The sash of a biosafety cabinet is balanced by weights on ropes, and the right-hand one needs a guide on the outside of the liner's stainless wall that also catches it if its rope parts. The weight is 53.2 mm square over its plastic sleeve, 380 long and 7.6 kg; its centre hangs 28.1 mm out from the wall and 442 forward of the cabinet's rear face, and its top travels between 760 and 1,320 above the base. A side panel closes 67.8 mm from the wall, the rope's pulley reaches down to 1,380 and cables cross at 110; two lever switches, worked by the weight's rear face, have M4 screws 25.4 mm apart, 390 forward, the upper ones at 1,344 and 746; the cabinet may stand at a 10 degree tilt, and 2,000 guides are needed a year.

The weight hangs free, so the guide only has to keep it in line: at a 10 degree tilt it leans with 7.6 x 9.81 x sin 10°, about 13 N. Folded 1.5 mm sheet is ample for that. I use 304 stainless, laser-cut and bent, which welds to the liner's wall.

Channel and wall leave a 56.2 mm square space, 1.5 mm of play on each side of the sleeve. The front flange runs back to the wall over the full height. The rear one is only 25 mm deep, which still overlaps the weight by over 20 mm.

The rear flange stops at two flat tabs, 68 mm high and 36 mm deep, which hold the switches and let their levers reach the weight.

A floor closes the bottom at 140 mm, above the cables and 238 mm below the weight's lowest position. From its highest position a loose weight would fall 0.8 m and bring 7.6 x 9.81 x 0.8, about 60 J; this catch is to be tested.

CAD program (FreeCAD, mm):

```python
"""Right channel. Guides the right counterweight, and has a floor that catches it and tabs for the sash switches.

x = 0 is the cabinet's rear face, with the front toward -x, and z = 0 its base. y = 0 is its middle: the wall's outer face lies at y = -617.5.
"""

import FreeCAD as App
import Part
from FreeCAD import Vector
from math import cos, radians, sin, sqrt

T = 1.5
INNER = 616
WALL = INNER + T
LEAN, TOE = 10, -742  # the liner's front plane, and where it meets the floor
PANE_N = 14
WORKING = 206
PULLEY_S = 1440
PULLEY_R = 32
WEIGHT, WEIGHT_PLAY, WEIGHT_TOP, CHANNEL_Z = (50, 50, 380), 1.5, 1320, (140, 1364)  # bright bar
SLEEVE = 53.2
OUT = Vector(0, -1, 0)  # out of the cabinet


def xz(s, n=0):
    lean = radians(LEAN)
    return TOE + s * sin(lean) - n * cos(lean), s * cos(lean) + n * sin(lean)


PULLEY_AT = xz(PULLEY_S, PANE_N - PULLEY_R)
WEIGHT_X, ROPE_U = PULLEY_AT[0] + PULLEY_R, WALL + WEIGHT_PLAY + SLEEVE / 2
CHANNEL_HALF, CHANNEL_U = SLEEVE / 2 + WEIGHT_PLAY + T, ROPE_U + SLEEVE / 2 + WEIGHT_PLAY
SWITCHES = [(WEIGHT_X + SLEEVE / 2 + 8, z + 35)
            for z in (WEIGHT_TOP - 3, WEIGHT_TOP - WEIGHT[2] - WORKING - 15)]  # sash shut; sash too high
SWITCH_HOLES = [(18, -8), (18, -8 - 25.4)]


def plate(x0, z0, x1, z1):
    return Part.makeBox(x1 - x0, T, z1 - z0, Vector(x0, -CHANNEL_U - T, z0))


def flange(a, b, height, trim):
    """Folds the edge a-b of the face (counter-clockwise) down, for a negative height. The bend takes 2 * T of the plate."""
    a, b = Vector(a[0], -CHANNEL_U, a[1]), Vector(b[0], -CHANNEL_U, b[1])
    length = (a - b).Length
    way = (a - b).normalize()
    across = OUT.cross(way)
    start, end = trim

    def at(x, y):
        return b + way * end + across * x + OUT * y

    def bend(r):
        """The middle of a bend's arc"""
        return at(-2 * T + r / sqrt(2), -T + r / sqrt(2))

    section = Part.Wire([
        Part.Arc(at(-2 * T, 0), bend(T), at(-T, -T)).toShape(),
        Part.makeLine(at(-T, -T), at(-T, height)),
        Part.makeLine(at(-T, height), at(0, height)),
        Part.makeLine(at(0, height), at(0, -T)),
        Part.Arc(at(0, -T), bend(2 * T), at(-2 * T, T)).toShape(),
        Part.makeLine(at(-2 * T, T), at(-2 * T, 0)),
    ])
    return Part.Face(section).extrude(way * (length - start - end))


def hole(d, x, z, reach=6):
    return Part.makeCylinder(d / 2, 2 * reach, Vector(x, -CHANNEL_U, z) - OUT * reach, OUT)


fore, aft, (low, high) = WEIGHT_X - CHANNEL_HALF, WEIGHT_X + CHANNEL_HALF, CHANNEL_Z
leg = WALL - CHANNEL_U
tabs = [(z - 56, z + 12) for x, z in reversed(SWITCHES)]

channel = plate(fore + 2 * T, low + 2 * T, aft - 2 * T, high)
channel = channel.multiFuse([
    flange((fore, high), (fore, low), leg, trim=(0, 4)),
    flange((fore, low), (aft, low), leg, trim=(4, 4)),
    flange((aft, low), (aft, tabs[0][0]), -25, trim=(4, 3)),
    flange((aft, tabs[0][1]), (aft, tabs[1][0]), -25, trim=(3, 3)),
] + [plate(aft - 2 * T, z0, aft + 36, z1) for z0, z1 in tabs])
for x, z in SWITCHES:
    for dx, dz in SWITCH_HOLES:
        channel = channel.cut(hole(4.5, x + dx, z + dz))

result = channel.removeSplitter()
Part.show(result)
```
